- The knob by which a child turns a toy on and off from below, with a finger, about 2 N.
- Datum: inner face of the recess floor in the toy's belly; up is into the toy (mm).
- Recess floor: 1.4 thick, with a window 9 long and 5.9 wide.
- Slide switch: its face is 4.9 above the datum. A square 3 mm stem comes down from it to 0.1 below the datum and travels 3 along the window.
- The window, and not the switch, should stop the travel.
- Nothing may reach as low as the belly's flat middle, 8.6 below the datum.
- The knob is put in from inside, before the switch, and must not fall out.
- 100,000 a year.

Window minus travel gives 9 - 3 = 6 mm, but the ends of a knob of that length meet the window only just as the switch meets its own stops. That does not surely spare the switch: a knob slightly short, or a switch 0.1 out of place, lets the switch stop the travel. The knob is therefore 6.3 long, which leaves it 9 - 6.3 = 2.7 mm of travel, and the window stops it 0.15 early at each end. Before it is made, try on the bought switch that it still clicks over and holds when stopped up to 0.3 early. Across the window it is 5.4 wide and runs free.

Inside, a flange 6.6 wide overlaps the window by 0.35 on each side. The knob therefore drops in from above and stays, and the switch then closes it in.

A square socket, tapering from about 3.0 to 2.9 where the stem ends, grips the stem as the switch is pushed down, so no glue or clip is needed. The walls round it are 1.2 to 1.7 mm thick.

The outer end stops 3.8 below the datum, well above the belly's lowest face, so a finger reaches it but the floor does not. Four grooves, 0.3 deep across the travel, give the finger hold. Moulded in ABS, it parts under the flange and needs no slide.

CAD program (OpenSCAD, mm):

```openscad
// Switch slider. A ribbed knob on the switch's stem; its flange is drawn 0.2 above the floor of the recess.
//
// Z runs up from the ground under the toy: the brief's datum, the inner face of that floor, is at z = 17.6. X runs along the travel.

$fn = 96;

RIB = 1.4;
DRAFT = 0.7;
LEAST_DRAFT = 0.55;
RECESS_Z = 16.2;
SWITCH_Z = 22.5;
KNOB = [6.3, 5.4];  // along the travel and across it; the window of 9 stops it 0.15 before the switch would, at each end
STEM_PRESS = 2.88;

floor_z = RECESS_Z + RIB + 0.2;

// A block standing on z = 0; a positive draft narrows it on the way up.
module box(size, height, draft = 0) {
    inset = 2 * height * tan(draft);
    linear_extrude(height, scale = [1 - inset / size[0], 1 - inset / size[1]])
        square(size, center = true);
}

difference() {
    union() {
        translate([0, 0, floor_z])
            box([KNOB[0], KNOB[1] + 1.2], 1.2);
        translate([0, 0, floor_z])
            mirror([0, 0, 1])
                box(KNOB, 4, DRAFT);
        translate([0, 0, floor_z + 1.2])
            box(KNOB, SWITCH_Z - 0.2 - (floor_z + 1.2), DRAFT);
    }

    translate([0, 0, floor_z - 2.4])
        box([STEM_PRESS, STEM_PRESS], SWITCH_Z - (floor_z - 2.4), -LEAST_DRAFT);

    for (i = [0:3])
        translate([(i - 1.5) * 1.4, 0, floor_z - 4.3])
            rotate([90, 0, 0])
                cylinder(r = 0.6, h = KNOB[1] + 1, center = true);
}
```
